On a spraying quadcopter this deck covers the rear bay, carries the fuel tank and keeps the spray tank from sliding aft. Measure from the frame's middle, aft and to each side, and up from the rails' top. M4 screws enter the rails at 166 to each side, 100, 240 and 312 aft; the rails end 175 out. The spray tank's rear face stands 60 aft and needs 2 mm of play; it can push with 160 N, centred 25 up and 110 to each side. The fuel tank, 5 kg full, covers 98 to 314 aft and 133 to each side near its foot, under a 25 mm strap. An engine controller, 160 wide and 58 high, hangs upright behind it, its face 329 aft and its two M4 screws 55 to each side, 37 up. Fuel hoses pass down at 45 left, 86 aft, in a 24 mm grommet. We need 300 a year, proof against fuel and fertiliser.

One sheet can do most of the holding if its edges are bent up, which saves separate brackets and their screws. It is 1.5 mm 5052, which bends without cracking at a 1.5 mm inside radius, and it is anodised.

Two tabs 50 mm wide at the front stop the spray tank. Their faces stand 62 mm aft, which leaves the 2 mm of play. Each takes 80 N about 24 mm above the sheet's middle: 1,920 N mm / 18.75 mm³ = 102 MPa, about half of what the sheet stands before it yields.

Four lips, 24 mm wide, keep the fuel tank from sliding sideways. Two 26 × 4 mm slots take its strap. The rear edge turns up 65 mm as a wall for the engine controller, with its outer face at 329 mm. Notches beside the lips let each bend form without tearing. Six 4.5 mm holes take the rail screws.

CAD program (build123d, mm):

```python
"""Rear deck."""

import math
from collections import namedtuple
from build123d import *

ARM_Z = 482  # arm tubes and rails above the floor
RAIL_OUT = 175
RAIL_W = 18
RAIL_H = 44
RAIL_X = RAIL_OUT - RAIL_W / 2
RAIL_TOP = ARM_Z + RAIL_H / 2
MEMBER_CABLE_X = 45
RAIL_SCREW_Y = 240
RIVET_NUT_HEAD = 6.9
LEAD_WAY_D = 24  # the hole for the fuel hoses' grommet
REAR_DECK_SCREW_YS = (100, RAIL_SCREW_Y, 312)
DECK_T = 1.5
TANK_YS = (-150, 60)
TANK_PLAY = 2
FUEL_HALF_W = 134
FUEL_YS = (98, 314)
FUEL_LINE_Y = 86
BELT_W = 25
REAR_WALL_Y, ECU_SCREW = 326, (55, 541)
PITCH = {3: 0.5, 4: 0.7, 5: 0.8, 6: 1, 8: 1.25}
CLEARANCE = {3: 3.4, 4: 4.5, 5: 5.5, 6: 6.6, 8: 8.2}
SIDES = (1, -1)
UP = (0, 0, 1)
DOWN = (0, 0, -1)
AFT = (0, 1, 0)
AHEAD = (0, -1, 0)


def tan(degrees):
    return math.tan(math.radians(degrees))


def facing(at, way):
    """A place whose z axis points that way."""
    return Plane(Vector(at), z_dir=Vector(way)).location


def both_sides(half):
    """A closed outline from its half at +x."""
    return half + [(-x, y) for x, y in reversed(half) if x]


Bore = namedtuple("Bore", "at along d depth kind", defaults=["through"])  # kinds: through, drilled (never laser-cut), sunk (for a rivet nut), ream, flat, tap (blind), tap through
Flange = namedtuple("Flange", "at way angle width leg")  # from the middle of a base's edge, outward at that heading; + bends up


def clear(at, along, thread, depth):
    return Bore(at, along, CLEARANCE[thread], depth)


def drill(bores):
    """Cuts the holes into the piece that is being built. A blind thread has two pitches of core hole and the drill's point under it."""
    tools = []
    for b in bores:
        steps = [(0, -1), (b.d / 2, -1), (b.d / 2, b.depth), (0, b.depth)]
        if b.kind == "tap":
            core, floor = (b.d - PITCH[b.d]) / 2, b.depth + 2 * PITCH[b.d]
            steps[-1:] = [(core, b.depth), (core, floor), (0, floor + core / tan(70))]
        if b.kind == "sunk":
            steps[1:2] = [(RIVET_NUT_HEAD / 2 + 1, -1), (b.d / 2, (RIVET_NUT_HEAD - b.d) / 2)]
        tools.append(Solid.revolve(Face(Wire.make_polygon([(r, 0, z) for r, z in steps])), 360, Axis.Z).moved(facing(b.at, b.along)))
    add(tools, mode=Mode.SUBTRACT)


def span(size, middle=0):
    return middle - size / 2, middle + size / 2


def flange_frame(f, t, radius):
    """The flange's leg: origin where the bend ends on the sheet's underside, x along the leg, z through the sheet."""
    axis_z = t + radius if f.angle > 0 else -radius
    return Location((*f.at, 0), (0, 0, f.way)) * Pos(0, 0, axis_z) * Rot(0, -f.angle, 0) * Pos(0, 0, -axis_z)


def bend(flanges, t, radius):
    """Adds bends and legs to a sheet that lies on z = 0."""
    for f in flanges:
        edge = Location((*f.at, 0), (0, 0, f.way))
        section = Face(Wire.make_polygon([(0, -f.width / 2, 0), (0, f.width / 2, 0), (0, f.width / 2, t), (0, -f.width / 2, t)]))
        axis = Axis((0, 0, t + radius), AHEAD) if f.angle > 0 else Axis((0, 0, -radius), AFT)
        leg = Solid.make_box(f.leg, f.width, t, Plane((0, -f.width / 2, 0)))
        leg = leg.fillet(LEG_CORNER, leg.edges().filter_by(Axis.Z).group_by(Axis.X)[-1])
        add([Solid.revolve(section, abs(f.angle), axis).moved(edge), leg.moved(flange_frame(f, t, radius))])


LEG_CORNER = 5


def sheet_outline(points, radius, square=(), windows=()):
    """A polygon with rounded corners, but for those listed, less rounded windows (x, y, width, length)."""
    with BuildSketch() as outline:
        Polygon(*points, align=None)
        fillet([v for v in outline.vertices() if not any(math.dist((abs(v.X), v.Y), p) < 0.01 for p in square)], radius)
        for x, y, w, h in windows:
            with Locations((x, y)):
                RectangleRounded(w, h, min(min(w, h) / 2 - 0.01, 8), mode=Mode.SUBTRACT)
    return outline.sketch


def down_through(spots, t, thread):
    return [clear((x, y, t), DOWN, thread, t + 1) for x, y in spots]


def mirrored(*spots):
    return [(s * x, y) for x, y in spots for s in SIDES]


REAR_WALL_W, REAR_DECK_FRONT = 170, 70
TANK_STOP_X, TANK_STOP_W, TANK_STOP_Y = 110, 50, TANK_YS[1] + TANK_PLAY + 2 * DECK_T
REAR_DECK_FLANGES = [Flange((0, REAR_WALL_Y), 90, 90, REAR_WALL_W, 62)] + [Flange((s * TANK_STOP_X, TANK_STOP_Y), -90, 90, TANK_STOP_W, 40) for s in SIDES]  # a tank that is turned round lands on these
FUEL_LIP_X, FUEL_LIP_W, FUEL_LIP_YS = FUEL_HALF_W - 1, 24, (132, 286)  # lips beside the fuel tank
REAR_DECK_FLANGES += [Flange((s * FUEL_LIP_X, y), 90 - s * 90, 90, FUEL_LIP_W, 14) for s in SIDES for y in FUEL_LIP_YS]
ECU_Y = REAR_WALL_Y + 2 * DECK_T
FUEL_BELT_YS = (FUEL_YS[0] - 3, FUEL_YS[1] + 3)
REAR_DECK_SCREWS = down_through(mirrored(*[(RAIL_X, y) for y in REAR_DECK_SCREW_YS]), DECK_T, 4)
ECU_SCREWS = [clear((s * ECU_SCREW[0], ECU_Y - DECK_T, ECU_SCREW[1] - RAIL_TOP), AFT, 4, DECK_T + 1) for s in SIDES]
FUEL_LINE_HOLE = Bore((MEMBER_CABLE_X, FUEL_LINE_Y, DECK_T), DOWN, LEAD_WAY_D, DECK_T + 1)
REAR_DECK_HOLES = REAR_DECK_SCREWS + ECU_SCREWS + [FUEL_LINE_HOLE]


def rear_deck_outline():
    wall, stop = (REAR_WALL_W / 2, REAR_WALL_Y), [(x, TANK_STOP_Y) for x in span(TANK_STOP_W, TANK_STOP_X)]
    half, square = [(stop[0][0], REAR_DECK_FRONT), *stop, (stop[1][0], REAR_DECK_FRONT), (RAIL_OUT, REAR_DECK_FRONT)], [wall, *stop]
    for near, far in (span(FUEL_LIP_W, y) for y in FUEL_LIP_YS):
        lip, relief = [(FUEL_LIP_X, near), (FUEL_LIP_X, far)], FUEL_LIP_X - 5
        half += [(RAIL_OUT, near - 5), (relief, near - 5), (relief, near), *lip, (relief, far), (relief, far + 5), (RAIL_OUT, far + 5)]
        square += lip
    half += [(RAIL_OUT, REAR_WALL_Y - 4), (wall[0], REAR_WALL_Y - 4), wall]
    return sheet_outline(both_sides(half), 2, square=square, windows=[(0, y, BELT_W + 1, 4) for y in FUEL_BELT_YS])


outline = rear_deck_outline()
t = DECK_T
bores = REAR_DECK_HOLES
flanges = REAR_DECK_FLANGES
radius = DECK_T

with BuildPart() as piece:
    extrude(outline, amount=t, dir=UP)
    if flanges:
        bend(flanges, t, radius)
    if bores:
        drill(bores)

result = piece.part
```
